An L-shaped motor bracket on a small robot leans under its wheel's load. Two of these pieces, one at each side edge, are welded in to hold its corner square.

- Bracket: 2 mm DC01 steel, 50 mm wide, inside bend radius 2 mm. From the inside corner the top leg runs 41 mm back and the front leg 51 mm down.
- A 42.3 mm square motor sits centrally between the two pieces and slides past them. Each side has 3.85 mm between motor and bracket edge, of which 1.5 must stay free.
- The weld is made from outside, along both legs.
- Load: about 1 N m per bracket, opening the corner; 2 N m at times.
- The bracket is powder coated after welding.
- 8,000 a year.

The load tries to open the corner, so a flat triangle across it works in its own plane, where thin sheet is stiff. I cut it from the bracket's own 2 mm DC01: the two weld evenly, and 1.85 mm stays free beside the motor.

It reaches 16 mm along the top leg and 22 mm down the front one, the longer side lying on the leg that leans. The inner corner has a 2 mm radius to match the bracket's bend, so both straight edges sit tight for welding. The two far tips are cut blunt at 1.5 mm, since a feather edge would burn away under the torch. With no bends or holes, it comes finished off the laser except for deburring, and is coated together with the bracket.

The model, in FreeCAD:

```python
"""Gusset."""

import math

import FreeCAD as App
import Part
from FreeCAD import Vector

BRACKET_T = 2
BRACKET_BEND = 2
GUSSET_REACH, GUSSET_DROP, GUSSET_TIP = 16, 22, 1.5


def gusset_sketch():
    outline = Part.makePolygon([
        Vector(-BRACKET_BEND, 0, 0),
        Vector(-GUSSET_REACH, 0, 0),
        Vector(-GUSSET_REACH, -GUSSET_TIP, 0),
        Vector(-GUSSET_TIP, -GUSSET_DROP, 0),
        Vector(0, -GUSSET_DROP, 0),
        Vector(0, -BRACKET_BEND, 0),
    ])
    mid = BRACKET_BEND * (math.sqrt(0.5) - 1)
    bend = Part.Arc(
        Vector(0, -BRACKET_BEND, 0),
        Vector(mid, mid, 0),
        Vector(-BRACKET_BEND, 0, 0),
    ).toShape()
    return Part.Face(Part.Wire(outline.Edges + [bend]))


gusset = gusset_sketch().extrude(Vector(0, 0, BRACKET_T))

result = gusset
Part.show(result)
```
